Twelve clips hold a HEPA filter up against a steel seat in a clean bench, and 4800 are needed a year. The filter is changed from below by one person.

Each clip is fixed by an M6 screw that enters a nut in the seat from below. From the screw's axis and the seat's face:
- The filter frame's side is 14.5 mm away. The frame is 69 mm high and has a flat rim 18 mm wide underneath.
- On the other side a wall stands 12.5 mm away.
- A foam gasket, 10 mm thick when free, lies between seat and frame. It seals when squeezed by 25 to 40%, however hard the screw is tightened.
- The clips also keep the filter in place sideways, within 2 mm.
- Load on each clip: about 120 N downward.
- Dry filtered air, no loose rust.

The squeeze must not depend on the fitter, so the clip is a rigid spacer and not a spring. It is a Z in 1.9 mm DC01, 50 mm wide. From the seat's face to the top of its toe is 75.8 mm, which leaves 6.8 mm for the gasket: 32% squeeze once the flange is home.

The web passes 1.5 mm from the frame and so places the filter. The toe reaches 15.5 mm under the 18 mm rim, short of the pleats. The upper flange points the other way, which leaves the screw head open from below, and ends 9 mm from the axis, clear of the wall.

The load acts about 22 mm from the screw: 120 x 22 = 2.6 N m. Across the sheet beside the 6.6 mm hole that is about 100 MPa, which the steel bears without a set. Laser and press brake hold the height; zinc plating keeps rust away.

The part in build123d (millimetres):

```python
"""Filter clip. Its height sets the squeeze of the filter's seal, its web the filter's place; the screw is at the origin."""

from build123d import *

T, T_TOP, T_CLIP, T_PLATE = 1.21, 1.52, 1.9, 4.76  # stock sheet: 18, 16 and 14 gauge, 3/16 inch
BEND_R = {T: 1.5, T_TOP: 1.6, T_CLIP: 2, T_PLATE: 5}  # inside radii
CLEAR = {3: 3.4, 4: 4.5, 5: 5.5, 6: 6.6}  # clearance holes
HEPA_H = 69
HEPA_RIM = 18
HEPA_Z = 1482
SEAL_FITTED = 6.8
SEAT_Z = HEPA_Z + HEPA_H + SEAL_FITTED
CLIP_OUT, CLIP_PLAY = 14.5, 1.5  # screw and web, from the filter's frame


def folded(points, length, t=T, plane=Plane.XY):
    """Sheet bent along a centre line, as long to either side of the line's plane."""
    with BuildPart() as sheet:
        with BuildSketch(plane):
            with BuildLine():
                FilletPolyline(*points, radius=BEND_R[t] + t / 2)
            trace(line_width=t)
        extrude(amount=length / 2, both=True)
    return sheet.part


def bores(points, d, depth=2 * T_PLATE, plane=Plane.XY):
    """Round holes to subtract, as deep to either side of a plane."""
    with BuildPart() as holes:
        with BuildSketch(plane):
            with Locations(*points):
                Circle(d / 2)
        extrude(amount=depth, both=True)
    return holes.part


web, toe = CLIP_PLAY + T_CLIP / 2 - CLIP_OUT, HEPA_Z - SEAT_Z - T_CLIP / 2
with BuildPart() as clip:
    add(folded([(9, -T_CLIP / 2), (web, -T_CLIP / 2), (web, toe), (web - HEPA_RIM, toe)], 50, T_CLIP, Plane.YZ))
    add(bores([(0, 0)], CLEAR[6]), mode=Mode.SUBTRACT)

result = clip.part
```
